Close the gap between a shoulder drive's cover and its bracket, and hold a stop button where a raised hand finds it. The origin is on the boom's axis at the cover's rim; X runs toward the motor, Y up, Z away from the wearer.

- Cover: 39 mm radius round the origin, 40.5 mm half width at the motor, ending at X 109 with 32 mm corners. It is notched for the button near X 23, Z 7.5.
- Bracket face: Z −14.
- Motor housing: 32.5 mm radius at X 72, with screw lobes of 4.2 mm radius at (94, ±26.5) and (48, ±25), and dowel lobes of 3.2 mm at (72, ±34.3). From Z 0 up, a fixed end stop reaches from it toward the origin, within 13 mm of the X axis.
- Boom hub: turns, 36.5 mm radius. The lowered blade reaches X 8 at Y −43; fingers need room beside it.
- Fixing: M2.5 threads at (36.5, ±22) in a face at Z 2.1.
- A 5 mm cable leans through the bracket, from (104, −16.5) at Z −23 on its far side to (103, −16.5) at Z 0; from Z −14 to −12 it is near X 103.6.
- Button: 10 mm barrel, 12 mm deep, for a 1.8 mm panel.

It meets dust, splashes and thumb pressure. 200 a year.

This is a thin shell that follows five neighbours and carries only a thumb's push. At 200 a year I print it in PA12 and paint it. The side pocket for the button would complicate a mould.

The tray has 1.8 mm walls and lies from Z −13.7 to −0.2. That leaves 0.3 mm to the bracket and 0.2 mm to the cover. Its floor is cut 0.4 mm clear of the motor housing, and its edge 0.7 mm clear of the turning hub, too little for a finger. The front edge slants back from the lowered boom, so a hand beside the blade isn't trapped.

Below, a chin rises outside the cover to Z 15. Its face looks down and forward and has a 10.2 mm hole in a 1.8 mm wall for the snap-in button. The pocket behind opens toward the cover's notch, for the barrel and its leads.

Two bosses reach the fixing face. The M2.5 heads sink into them and clamp 1.5 mm of nylon.

CAD program (CadQuery, mm):

```python
"""Left shoulder pod back."""

import math
import cadquery as cq

WALL = 1.8  # printed covers
CLEAR = {2.5: 2.9, 3: 3.4, 4: 4.5, 5: 5.5}
MOTOR_X = 72
OUTPUT = (0, 0)
MOTOR = (MOTOR_X, 0)
BACK_Z, BACK_T = 2.1, 1.5
CAP_Z = -14
MOTOR_BOSS_R, LOBE_R, FILLET = 32.5, 4.2, 3.2
MOUNT_SCREWS = [(94, 26.5), (48, 25), (48, -25), (94, -26.5)]
MOUNT_DOWELS = [(MOTOR_X, 34.3), (MOTOR_X, -34.3)]
BACK_SCREWS = [(36.5, 22), (36.5, -22)]
CABLE_ENTRY = (103, 16.5)
DISC_R = 36.5
DISC_PLAY = 0.7
SHOULDER_POD = (39, 40.5)
POD_END, POD_CORNER = 109, 32
CHIN, CHIN_TOP, FAIRING_FRONT = [(4, -39), (45, -50.5), (70, -42.5), (76, -40)], 15, ((30, -55), (12, 45))  # under the shoulder pod; the fairing's front leaves a finger room beside the lowered boom
STOP_BUTTON = (10, 12, 12)
STOP_BUTTON_AT = (20, 7.5)


def level(z):
    return cq.Workplane("XY", origin=(0, 0, z))


def block(x0, x1, y0, y1, z0, z1):
    return cq.Workplane("XY", origin=(x0, y0, z0)).box(x1 - x0, y1 - y0, z1 - z0, centered=False)


def discs(points, r, z0, z1):
    return level(z0).pushPoints(points).circle(r).extrude(z1 - z0)


def rounding(before, at, after, r):
    """Where the arc of radius r in a corner starts and ends."""
    before, at, after = cq.Vector(*before), cq.Vector(*at), cq.Vector(*after)
    come, go = (at - before).normalized(), (after - at).normalized()
    back = r * math.tan(come.getAngle(go) / 2)
    return at - come * back, at + go * back


def motor_flange(play, z0, z1):
    """The motor's flange with some play, and the radius of a cutter in its inside corners."""
    height = z1 - z0
    return (
        level(z0)
        .pushPoints([MOTOR]).circle(MOTOR_BOSS_R).extrude(height)
        .pushPoints(MOUNT_SCREWS).circle(LOBE_R).extrude(height)
        .pushPoints(MOUNT_DOWELS).circle(3.2).extrude(height)
        .faces(">Z").wires().toPending()
        .offset2D(FILLET).offset2D(play - FILLET)
        .extrude(-height, combine=False)
    )


def pod_outline(pod, inset, z):
    """The outline of a belt round the output and the two corners of the pod's end."""
    r, half = pod
    x, y = POD_END - POD_CORNER, half - POD_CORNER
    lean = math.atan2(y, x) + math.acos((r - POD_CORNER) / math.hypot(x, y))
    r, corner = r - inset, POD_CORNER - inset
    c, s = math.cos(lean), math.sin(lean)
    mid_c, mid_s = math.cos(lean / 2), math.sin(lean / 2)
    return (
        level(z)
        .moveTo(r * c, r * s)
        .threePointArc((-r, 0), (r * c, -r * s))
        .lineTo(x + corner * c, -y - corner * s)
        .threePointArc((x + corner * mid_c, -y - corner * mid_s), (x + corner, -y))
        .lineTo(x + corner, y)
        .threePointArc((x + corner * mid_c, y + corner * mid_s), (x + corner * c, y + corner * s))
        .close()
    )


def chin_outline(z):
    front, low, bend, tail = CHIN
    low_start, low_end = rounding(front, low, bend, 14)
    bend_start, bend_end = rounding(low, bend, tail, 20)
    return (
        level(z)
        .moveTo(*front)
        .lineTo(low_start.x, low_start.y)
        .tangentArcPoint(low_end, relative=False)
        .lineTo(bend_start.x, bend_start.y)
        .tangentArcPoint(bend_end, relative=False)
        .lineTo(*tail)
        .lineTo(tail[0], -30)
        .lineTo(front[0], -30)
        .close()
    )


def stop_button_place():
    """On the chin's front face, with Z out of it."""
    (ax, ay), (bx, by), (along, z) = *CHIN[:2], STOP_BUTTON_AT
    length = math.hypot(bx - ax, by - ay)
    dx, dy = (bx - ax) / length, (by - ay) / length
    return cq.Plane(origin=(ax + along * dx, ay + along * dy, z), xDir=(dx, dy, 0), normal=(dy, -dx, 0))


def back_plate(pod, x0, x1, z0, z1):
    """What lies between the cover, the lever's hub and the motor."""
    return (
        pod_outline(pod, WALL + 0.3, z0).extrude(z1 - z0)
        .intersect(block(x0, x1, -50, 50, z0, z1))
        .cut(discs([OUTPUT], DISC_R + DISC_PLAY, z0, z1))
        .cut(block(0, 60, -13, 13, z0, z1))
        .cut(motor_flange(0.4, z0, z1))
    )


def make_left_shoulder_pod_back():
    """A fairing round the motor, between the cover and the bracket; its chin carries the stop button."""
    (low, high), floor, rim = FAIRING_FRONT, CAP_Z + 0.3, -0.2
    height = rim - floor
    shape = (
        pod_outline(SHOULDER_POD, 0, floor).extrude(height)
        .union(chin_outline(floor).extrude(height))
        .intersect(level(floor).polyline([low, (120, low[1]), (120, high[1]), high]).close().extrude(height))
        .cut(discs([OUTPUT], DISC_R + DISC_PLAY, floor, rim))
    )
    cavity = shape.faces(">Z").wires().toPending().offset2D(-WALL).extrude(WALL - height, combine=False)
    beside_cover = (
        chin_outline(rim).extrude(CHIN_TOP - rim)
        .cut(pod_outline(SHOULDER_POD, -0.3, rim).extrude(CHIN_TOP - rim))
        .intersect(block(CHIN[0][0] + 4, CHIN[3][0] - 4, -60, 0, rim, CHIN_TOP))
    )
    chin_room = (
        chin_outline(WALL).offset2D(-WALL).extrude(CHIN_TOP - 2 * WALL)
        .intersect(block(CHIN[0][0] + 9, CHIN[2][0] - 5, -60, -39, WALL, CHIN_TOP - WALL))
    )
    back = (
        shape.edges("|Z").filter(lambda e: e.Center().x < 30).fillet(1)
        .cut(cavity)
        .cut(motor_flange(0.4, floor, floor + WALL))
        .cut(discs([(CABLE_ENTRY[0] + 0.5, -CABLE_ENTRY[1])], 2.7, floor, floor + WALL))
        .union(discs(BACK_SCREWS, 4.4, floor, BACK_Z))
        .union(back_plate(SHOULDER_POD, 12, 42, rim - 0.3, BACK_Z))
        .union(beside_cover)
        .cut(chin_room)
    )
    back = back.cut(cq.Workplane(stop_button_place()).circle((STOP_BUTTON[0] + 0.2) / 2).extrude(-(WALL + 4)))
    seat = BACK_Z - BACK_T
    back = back.cut(discs(BACK_SCREWS, 2.7, seat - 20, seat))
    return back.cut(discs(BACK_SCREWS, CLEAR[2.5] / 2, seat, BACK_Z))


result = make_left_shoulder_pod_back()
```
